On a drone's landing gear a level brace meets each front leg, and a split clamp joins them. You design one half.

Datum: where the two tubes' axes cross, in the clamp's split plane; x outboard, y up the leg's side.
- Leg: 35 mm tube, passing through, its lower end leaning outboard by 12.3° from square to the brace.
- Brace: 25 mm tube from the inboard side, ending at x = -26, with a 5.1 mm hole square to the split plane at x = -42.
- Other half: meets yours at the split plane, with pilot bosses for 4.8 mm tapping screws at (-21, -41), (-35, 24) and (28, 6), and a 5.1 mm hole in line with the brace's.

A hard landing pulls the brace away from the leg with 1.6 kN, shared by both halves. The leg must not be drilled. Sun, mud and spray. Two a set, 600 a year.

Two troughs that cross at an odd angle are slow to mill but simple to mould, and both open towards the split plane. So it is PA6-GF30, injection moulded, with walls of 3.5 mm and outer edges drafted by 3.5°.

The trough along the leg is about 104 mm long, to stop the joint rocking. A flat flange links the saddles and carries three clearance holes for the tapping screws. It stops 0.3 mm short of the split plane, so the screws close the clamp on the tubes before the halves touch.

Friction alone shouldn't hold 1.6 kN on the brace. An M5 bolt through the brace's own hole locks it, seated on a small raised pad. Each half then takes 800 N over 5 × 4 mm, or 40 MPa. On the leg the pull bears on the wrapped tube, which needs no hole. Inside corners are rounded by 1.8 mm.

CAD program (CadQuery, mm):

```python
"""Brace clamp A."""

import cadquery as cq

SIDE_X = 193
LEG_D = 35
LEG_TOP = 784
SKID_X = 385
SKID_Z = LEG_D / 2
LEG_PATH = [(-72, LEG_TOP), (-286, LEG_TOP), (-446, 505), (-552, SKID_Z), (-282, SKID_Z), (-180, 100), (56, 100), (176, SKID_Z), (520, SKID_Z), (204, LEG_TOP), (-28, LEG_TOP)]
BRACE_D = 25
TEE_WALL, TEE_GAP, TEE_LEG, TEE_IN, TEE_BOSS = 3.5, 0.3, 52, 72, 13
TEE_BLEND, TEE_DRAFT = 1.8, 3.5                       # the core shuts on the cavity at the drafted ends of the saddles
KEY_X, KEY_HOLE, KEY_SEAT = 42, 5.1, 16.5             # a cross bolt keys the brace in its clamp
X = cq.Vector(1, 0, 0)
Z = cq.Vector(0, 0, 1)


def rod(at, way, d, length):
    """A level cylinder from a point along a direction."""
    return cq.Workplane(cq.Plane(origin=at, xDir=(0, 0, -1), normal=way)).circle(d / 2).extrude(length)


def on_leg(y, z):
    return cq.Vector(SKID_X + (SIDE_X - SKID_X) * (z - SKID_Z) / (LEG_TOP - SKID_Z), y, z)


# The leg in a split clamp's own plane: its way down, and the way outward.
lean = (on_leg(*LEG_PATH[2]) - on_leg(*LEG_PATH[1])).normalized().x
down = cq.Vector(lean, -(1 - lean ** 2) ** 0.5, 0)
out = cq.Vector(-down.y, down.x, 0)
screws = [down * 36 - out * 29, down * -31 - out * 29, out * 29]

# Half a split clamp: a tee on the front leg
wide, narrow = 38, BRACE_D / 2 + TEE_WALL + 2
corners = [
    down * TEE_LEG - out * wide,
    down * TEE_LEG + out * wide,
    down * -TEE_LEG + out * wide,
    down * -TEE_LEG - out * wide,
    cq.Vector(-TEE_IN, narrow, 0),
    cq.Vector(-TEE_IN, -narrow, 0),
]

# Plate and saddles, left oversize around the rim until they are blended
blank = cq.Workplane("XY").polyline(corners).close().offset2D(8, "intersection").extrude(24)
part = (
    cq.Workplane("XY")
    .box(180, 180, TEE_GAP + TEE_WALL, centered=(True, True, False))
    .union(rod(down * -90, down, LEG_D + 2 * TEE_WALL, 180))
    .union(rod(X * -90, X, BRACE_D + 2 * TEE_WALL, 90))
    .intersect(blank)
)

# Rounds the sharp inside corners between the saddles and the plate
part = part.edges(cq.selectors.BoxSelector((-60, -42, 3), (30, 42, 17))).fillet(TEE_BLEND)

# Drafted rim
rim = (
    cq.Workplane("XY", origin=(0, 0, TEE_GAP))
    .polyline(corners)
    .close()
    .extrude(24, taper=TEE_DRAFT)
)
part = part.intersect(rim)

# Seat for the key bolt
part = part.union(
    cq.Workplane(obj=cq.Solid.makeCone(5.4, 5.2, 4, cq.Vector(-KEY_X, 0, KEY_SEAT - 4), Z))
)

# Bores for the leg and the brace
part = part.cut(rod(down * -90, down, LEG_D, 180))
part = part.cut(rod(X * -90, X, BRACE_D, 90))

# Drafted screw holes and key hole
for at in screws:
    part = part.cut(cq.Workplane(obj=cq.Solid.makeCone(2.85, 2.65, TEE_BOSS, at + Z * TEE_GAP, Z)))
part = part.cut(
    cq.Workplane(obj=cq.Solid.makeCone(KEY_HOLE / 2 + 0.3, KEY_HOLE / 2, KEY_SEAT, cq.Vector(-KEY_X, 0, 0), Z))
)

result = part
```
